This frame carries the two rear fans of an 80 g toy and swings them up 29° from level. It gets splashed and bumped.

Datum: pivot axis, midline x, y aft, z along the fan axes, frame level.
- Motors: cans 8.5 x 20, upper faces at (±28.8, 33.7, 2).
- Propellers: 42 across, tips sweeping 3.8 to 6 above those faces. Guard them from the side.
- Pivot pins: keys 3.4 square, corners turned to 4.35, flats 14.5° off the fan plane. Between the legs both pins are pressed into a rocker, whose crank swings the frame.
- Two wells in the body take the frame's feet: x = 21.75 to 28.75, widening to 30 aft; front wall y = -3.6, back y = 8, floor z = -3.75 falling 9° aft. Bearings stand in from both sides, leaving x = 22.6 to 27.9 at the pivot. The front wall stops the raised frame; a sill from (y 7.6, z 1.3) to (9.7, 0.65) stops the level one.
- Each motor's two 0.8 mm leads go down into its well, unseen.

Each fan pulls 0.34 N. 50,000 a year.

Bumps and snap-in motors both ask for a plastic that bends, so the frame is one PP moulding. The mould opens along the fan axes, with a slide on each side for the pin's keyway.

Each ring is 44.9 mm inside, 1.45 mm clear of the blade tips, 7 mm deep and about 0.8 mm thick, with a bead round its intake edge. Two curved webs join the rings. Four spokes carry each motor's cup, where two catches snap over the can at about 2% strain.

The legs are channels open below, which hide the leads and keep the walls thin. Each is about 6.3 mm wide near the pivot, 0.3 mm from either side of its well, and is sunk 0.75 mm on both faces to clear the bearings. Behind the pivot the leg is a drum of 7.7 mm radius, so the gap to the well's back stays 0.3 mm at every angle. The keyway is 0.1 mm tight on the pin. A 2 mm gusset carries each leg on under a spoke to the motor's cup.

CAD program (CadQuery, mm):

```python
"""Rear frame."""

from math import asin, atan2, cos, hypot, radians, sin, tan
import cadquery as cq

DRAFT = 0.6
SLOPE = tan(radians(DRAFT))
SIDES = (1, -1)
MOTOR_D = 8.5
MOTOR_L = 20
CUP_BORE, CUP_D, CUP_TOP, CUP_COLLAR, CUP_FOOT, STRAP_W = 8.44, 10.6, -0.4, -9.4, 3.6, 4.6
GRIP_D, GRIP_W, CUP_DRAFT = 8.4, 1, 0.8  # two ribs steady the can, at 0.4% of strain in the collar
CATCH_ANGLE, CATCH_W, CATCH_SLIT, CATCH_ROOT, CATCH_LIP, CATCH_TOP = 57, 1.8, 1, -5, 0.45, 1.3
CATCH_LEAD, CATCH_MOUTH, CATCH_ROOM = 30, 0.1, 0.15  # the lead-in's angle, its reach beyond the can, and the room under the lip
SPOKE_COUNT, SPOKE_W, SPOKE_H, SPOKE_CREST, SPOKE_ROOT, SPOKE_TIP = 4, 1.3, 2.2, 0.5, -0.6, 2
SPOKE_BLEND = (2.5, 1.3)  # each spoke widens into its ring: over this length, by this much
FORK_R, FORK_GAP, FORK_L = 11, 1.8, 2.8  # the prongs that hold the leads
TILT = 29  # raised, to drive; it swings level with the front fans to fly
RING_X, RING_Y, RING_Z = 28.8, 33.7, 8.9
RING_R, RING_H, RING_WALL, BEAD_W, BEAD_H = 22.45, 7, 0.9, 0.6, 0.9
REAR_DROP = 6.9
BRIDGE_AFT, BRIDGE_Y, BRIDGE_T, BRIDGE_R, BRIDGE_H = 2, 5.8, 1.1, 14, 6
LEG_X, LEG_KINK, LEG_SPLAY, LEG_CHEEK, LEG_RISE = (22, 28.5), 3.3, 1.6, 1.4, 6  # the leg's face passes the pivot at LEG_RISE
LEG_MIDDLE = sum(LEG_X) / 2
LEG_TOP = RING_Y - RING_R - 1.2  # y at which the leg's face meets the ring
LEG_LEAN = atan2(RING_Z, LEG_TOP) - asin(LEG_RISE / hypot(RING_Z, LEG_TOP))
KNUCKLE_R, KNUCKLE_SLOT, KNUCKLE_SINK, CHIN_Z = 3.4, 1.6, 0.85, 2.2  # it is sunk on both sides to clear the bearings
DRUM_R, DRUM_ANGLES = 7.7, (10, -12, -34)  # behind the pivot each leg is a drum, which fills its well as it swings
LEG_FOOT = (9.7, 0.65)  # (y, z) of the end of the sole, which lies on the well's sill when the frame is level
GUSSET_T, GUSSET_Z, GUSSET_KNEE = 2, 0.2, 21  # under the spoke that meets the leg
WELL_Y = (-3.6, DRUM_R + 0.3)
BEARING_D = (3.5, 4.5)
BEARING_PLAY = 0.15
KEY_AF = (2.6, 3.4)
KEY_PRESS = (0.04, 0.1)  # the soft leg grips the pin and keeps it in; the rocker lies captive between the two pins
CRANK_TURN = 90 - TILT / 2  # the crank hangs straight down at half its swing


def turned(points):
    """A solid of revolution about z, from its (r, z) outline."""
    return cq.Workplane("XZ").polyline(points).close().revolve(360, (0, 0), (0, 1))


def rib(x0, x1, y0, y1, tip, root):
    """A rib of this size at its tip, which thickens toward its root by the draft."""
    width, depth, grow = abs(x1 - x0), abs(y1 - y0), 2 * abs(root - tip) * SLOPE
    return (
        cq.Workplane("XY", origin=((x0 + x1) / 2, (y0 + y1) / 2, tip))
        .rect(width, depth)
        .workplane(offset=root - tip)
        .rect(width + grow, depth + grow)
        .loft()
    )


def cup_bore():
    """The seat of the 8.5 x 20 can: a lead-in, a drafted bore, a ledge to stop on and room for the leads."""
    r, floor = CUP_BORE / 2, -MOTOR_L - CUP_FOOT + 1
    mouth = r + (MOTOR_L + CUP_TOP) * tan(radians(CUP_DRAFT))
    return turned([(0, floor), (r - 2.2, floor), (r - 1, -MOTOR_L - 1.4), (r - 0.8, -MOTOR_L), (r, -MOTOR_L),
                   (mouth, CUP_TOP - 0.3), (mouth + 0.2, CUP_TOP), (0, CUP_TOP)])


def catch_slits():
    return [rib(MOTOR_D / 2 - 0.8, CUP_D / 2 + 0.2, side * CATCH_W / 2, side * (CATCH_W / 2 + CATCH_SLIT), CATCH_ROOT, CATCH_TOP + 0.3) for side in SIDES]


def under_catch():
    """The room under a lip, open down through the cup's window."""
    r = MOTOR_D / 2
    return rib(r - CATCH_LIP - 0.05, r + 0.15, -CATCH_W / 2 - 0.02, CATCH_W / 2 + 0.02, CATCH_ROOM, CUP_COLLAR - 0.5)


def catch():
    r, back = MOTOR_D / 2, CUP_D / 2 - 0.15
    crest = CATCH_TOP - (CATCH_LIP + CATCH_MOUTH) / tan(radians(CATCH_LEAD))
    return (
        cq.Workplane("XZ")
        .polyline([(r, CATCH_ROOT), (back, CATCH_ROOT), (back, CUP_TOP), (back - 0.05, CATCH_TOP), (r + CATCH_MOUTH, CATCH_TOP),
                   (r - CATCH_LIP, crest), (r - CATCH_LIP, 0)])
        .close()
        .extrude(CATCH_W / 2 + 0.1, both=True)
    )


def spoke_top(r, reach):
    return SPOKE_ROOT + (SPOKE_TIP - SPOKE_ROOT) * (r - CUP_D / 2) / (reach - CUP_D / 2)


def motor_mount(reach):
    """A collar with two catches, two ribbed straps and a stirrup, on spokes that reach to a ring; the leads leave toward -y."""
    bottom = -MOTOR_L - CUP_FOOT

    sections = []
    for r, width in ((CUP_D / 2 - 0.6, SPOKE_W), (reach - SPOKE_BLEND[0], SPOKE_W), (reach + 0.45, SPOKE_W + SPOKE_BLEND[1])):
        top = spoke_top(r, reach)
        half = [(width / 2 - 0.1, top - SPOKE_H), (width / 2, top - SPOKE_CREST), (width / 2 - 0.2, top)]
        outline = half + [(-y, z) for y, z in half[::-1]]
        sections.append(cq.Wire.makePolygon([cq.Vector(r, y, z) for y, z in outline], close=True))
    spoke = cq.Workplane(obj=cq.Solid.makeLoft(sections, True))

    x, top = FORK_GAP / 2, spoke_top(FORK_R, reach) - SPOKE_CREST / 2
    crotch = top - SPOKE_H + 0.45
    fork = rib(-x - 1, x + 1, -FORK_R - 0.5, -FORK_R + 0.5, crotch - FORK_L, top).cut(
        rib(-x, x, -FORK_R - 1, -FORK_R + 1, crotch, crotch - FORK_L - 1))

    windows = (
        cq.Workplane("YZ")
        .polyline([(STRAP_W / 2, bottom - 1), (CUP_D, bottom - 1), (CUP_D, CUP_COLLAR), (STRAP_W / 2 + 0.3, CUP_COLLAR)])
        .close()
        .extrude(CUP_D, both=True)
        .mirror("XZ", union=True)
    )
    mount = (
        turned([(0, bottom), (CUP_D / 2 - (CUP_TOP - bottom) * SLOPE, bottom), (CUP_D / 2, CUP_TOP), (0, CUP_TOP)])
        .edges("<Z")
        .fillet(3)
        .cut(windows)
        .union(rib(-CUP_D / 2 - 0.6, CUP_D / 2 + 0.6, -0.45, 0.45, -MOTOR_L + 0.5, SPOKE_ROOT - 1))
    )
    for i in range(SPOKE_COUNT):
        mount = mount.union(spoke.rotate((0, 0, 0), (0, 0, 1), i * 360 / SPOKE_COUNT))
    mount = mount.union(fork).cut(cup_bore())

    r = GRIP_W / 2
    grip = turned([(0, CUP_COLLAR), (r, CUP_COLLAR), (r - 0.09, CUP_TOP - 1.5), (0.1, CUP_TOP - 0.5), (0, CUP_TOP - 0.5)])
    for side in SIDES:
        mount = mount.union(grip.translate((0, side * (GRIP_D + GRIP_W) / 2, 0)))
    for angle in (CATCH_ANGLE, CATCH_ANGLE + 180):
        mount = mount.union(catch().rotate((0, 0, 0), (0, 0, 1), angle))
        for gap in [*catch_slits(), under_catch()]:
            mount = mount.cut(gap.rotate((0, 0, 0), (0, 0, 1), angle))
    return mount


def raised(y, z):
    """The point of the frame that stands at (y, z) from the pivot when the frame is raised."""
    a = radians(TILT)
    return y * cos(a) + z * sin(a), z * cos(a) - y * sin(a)


def leg_face(inset=0):
    """The top of a leg from the side: its toe, the flat that meets the well's front wall, and where it meets the ring."""
    front, lean = WELL_Y[0] + 0.03 + inset, LEG_LEAN + radians(TILT)
    brow = (LEG_RISE - inset + front * sin(lean)) / cos(lean)
    return [(inset - KNUCKLE_R, 0), raised(inset - KNUCKLE_R, 0), raised(front, CHIN_Z), raised(front, brow), (LEG_TOP, RING_Z - inset / cos(LEG_LEAN))]


def drum():
    """(y, z) from the pivot: the top, the middle and the bottom of the drum's arc."""
    return [(DRUM_R * cos(radians(a)), DRUM_R * sin(radians(a))) for a in DRUM_ANGLES]


def leg_plan(z, inset=0):
    """The outline of a leg from above, at height z."""
    x0, x1 = LEG_X[0] + inset, LEG_X[1] - inset
    points = [(x0, -8), (x1, -8), (x1, LEG_KINK), (x1 + LEG_SPLAY, LEG_TOP), (x1 + LEG_SPLAY, 14),
              (x0 + LEG_SPLAY, 14), (x0 + LEG_SPLAY, LEG_TOP), (x0, LEG_KINK)]
    return cq.Wire.makePolygon([cq.Vector(x, y, z) for x, y in points], close=True)


def key_section(k, less=0):
    """A square with its corners turned off: 0 is the rocker's key, 1 the leg's."""
    return (
        cq.Sketch()
        .circle((BEARING_D[k] - BEARING_PLAY - less) / 2)
        .rect(KEY_AF[k] - less, KEY_AF[k] - less, mode="i")
    )


def keyway(k, mouth, depth):
    """The hole that a key is pressed into, from its chamfered mouth at x inward; it lies square to the crank."""
    section = key_section(k, KEY_PRESS[k])
    hole = cq.Workplane("YZ", origin=(mouth + 0.2, 0, 0)).placeSketch(section).extrude(-depth - 0.2)
    chamfer = cq.Workplane("YZ", origin=(mouth - 0.3, 0, 0)).placeSketch(section).extrude(0.5, taper=-35)
    return hole.union(chamfer)


def leg_keyway():
    hole = keyway(1, LEG_X[1] - KNUCKLE_SINK, LEG_X[1] - LEG_X[0] - 2 * KNUCKLE_SINK + 0.5)
    return hole.rotate((0, 0, 0), (1, 0, 0), CRANK_TURN)


def leg():
    """The left leg: a channel for the leads, open below, with a knuckle round the pivot."""
    toe, instep, chin, brow, top = leg_face()
    rim, r = RING_Z - RING_H + 0.1, KNUCKLE_R

    inside = leg_face(1.2)
    cheeks = cq.Solid.makeLoft([leg_plan(z, LEG_CHEEK - (RING_Z - z) * SLOPE) for z in (RING_Z, -8)], True)
    channel = (
        cq.Workplane("YZ")
        .polyline([(-8, inside[3][1]), *inside[3:], (LEG_TOP + 0.3, rim - 0.3), (14, rim - 0.3), (14, -8), (-8, -8)])
        .close()
        .extrude(40)
        .intersect(cq.Workplane(obj=cheeks))
    )
    for side in SIDES:
        channel = channel.cut(rib(LEG_MIDDLE + side * KNUCKLE_SLOT / 2, LEG_MIDDLE + side * 4, -9, r + 0.6, -9, RING_Z))

    drum_top, drum_middle, drum_bottom = drum()
    sides = cq.Solid.makeLoft([leg_plan(z, (RING_Z - z) * SLOPE) for z in (RING_Z + 1, -7)], True)
    part = (
        cq.Workplane("YZ")
        .polyline([instep, chin, brow, top, (13.5, RING_Z), (13.5, rim), (LEG_TOP + 0.3, rim), LEG_FOOT, drum_top])
        .threePointArc(drum_middle, drum_bottom)
        .lineTo(0, -r)
        .threePointArc(toe, instep)
        .close()
        .extrude(40)
        .intersect(cq.Workplane(obj=sides))
        .cut(channel)
    )
    for x, out in zip(LEG_X, (-1, 1)):
        plane = cq.Plane((x - out * KNUCKLE_SINK, 0, 0), (0, 1, 0), (1, 0, -out * 1.2 * SLOPE))
        outline = cq.Workplane(plane).polyline([(-8, -8), (r + 0.1, -8), (r - 0.1, r - 0.1), (-8, r - 0.1)]).close().val()
        arch = cq.Face.makeFromWires(outline)
        corner = max(arch.Vertices(), key=lambda v: v.Y + v.Z)
        arch = arch.fillet2D(r - 0.3, [corner])
        part = part.cut(cq.Workplane(obj=cq.Solid.extrudeLinear(arch, cq.Vector(2 * out, 0, 0))))
    return part.cut(leg_keyway())


def ring():
    """z = 0 is the intake edge, which carries a bead."""
    r, waist = RING_R + RING_WALL, SPOKE_TIP - REAR_DROP - SPOKE_CREST
    section = (
        cq.Sketch()
        .polygon([(RING_R + 0.1, 0), (RING_R, waist), (RING_R + 0.03, -RING_H), (r - 0.1, -RING_H), (r, -BEAD_H - 0.4),
                  (r + BEAD_W, -BEAD_H), (r + BEAD_W - 0.05, 0), (RING_R + 0.1, 0)])
        .vertices(">Y")
        .fillet(0.45)
    )
    return cq.Workplane("XZ").placeSketch(section).revolve(360, (0, 0), (0, 1))


def bridges():
    top, y = RING_Z - 0.3, RING_Y + BRIDGE_AFT
    part = cq.Workplane("XY", origin=(0, y, top - BRIDGE_H / 2)).box(19, 2 * BRIDGE_Y + 11, BRIDGE_H)
    for side in SIDES:
        foot = cq.Vector(0, y + side * (BRIDGE_Y + BRIDGE_T + BRIDGE_R), top - BRIDGE_H)
        part = part.cut(cq.Workplane(obj=cq.Solid.makeCone(BRIDGE_R + BRIDGE_H * SLOPE, BRIDGE_R, BRIDGE_H, foot)))
    return part.cut(rib(-10, 10, y - BRIDGE_Y, y + BRIDGE_Y, top, top - BRIDGE_H))


def gusset():
    """It carries the left leg's outer cheek on under the spoke."""
    def spoke(y, down=SPOKE_CREST / 2):
        return y, RING_Z - REAR_DROP + spoke_top(RING_Y - y, RING_R) - down
    ring_y, cup_y = RING_Y - RING_R - 0.3, RING_Y - CUP_D / 2 + 0.4
    return (
        cq.Workplane("YZ")
        .polyline([LEG_FOOT, (12, GUSSET_Z), (GUSSET_KNEE, GUSSET_Z), spoke(cup_y, SPOKE_H + 0.1), spoke(cup_y), spoke(ring_y),
                   (ring_y, RING_Z - 0.7), (LEG_FOOT[0] - 0.2, RING_Z - 0.9)])
        .close()
        .extrude(40)
        .intersect(rib(RING_X - GUSSET_T / 2, RING_X + GUSSET_T / 2, 0, RING_Y, 0, RING_Z))
    )


frame = leg().mirror("YZ", union=True).union(bridges())
mount = motor_mount(RING_R)
for side in SIDES:
    x = side * RING_X
    frame = (
        frame
        .cut(cq.Workplane("XY", origin=(x, RING_Y, RING_Z)).circle(RING_R + 0.7).extrude(15, both=True))
        .union(ring().translate((x, RING_Y, RING_Z)))
        .union(mount.translate((x, RING_Y, RING_Z - REAR_DROP)))
    )
frame = frame.union(gusset().mirror("YZ", union=True))

result = frame
```
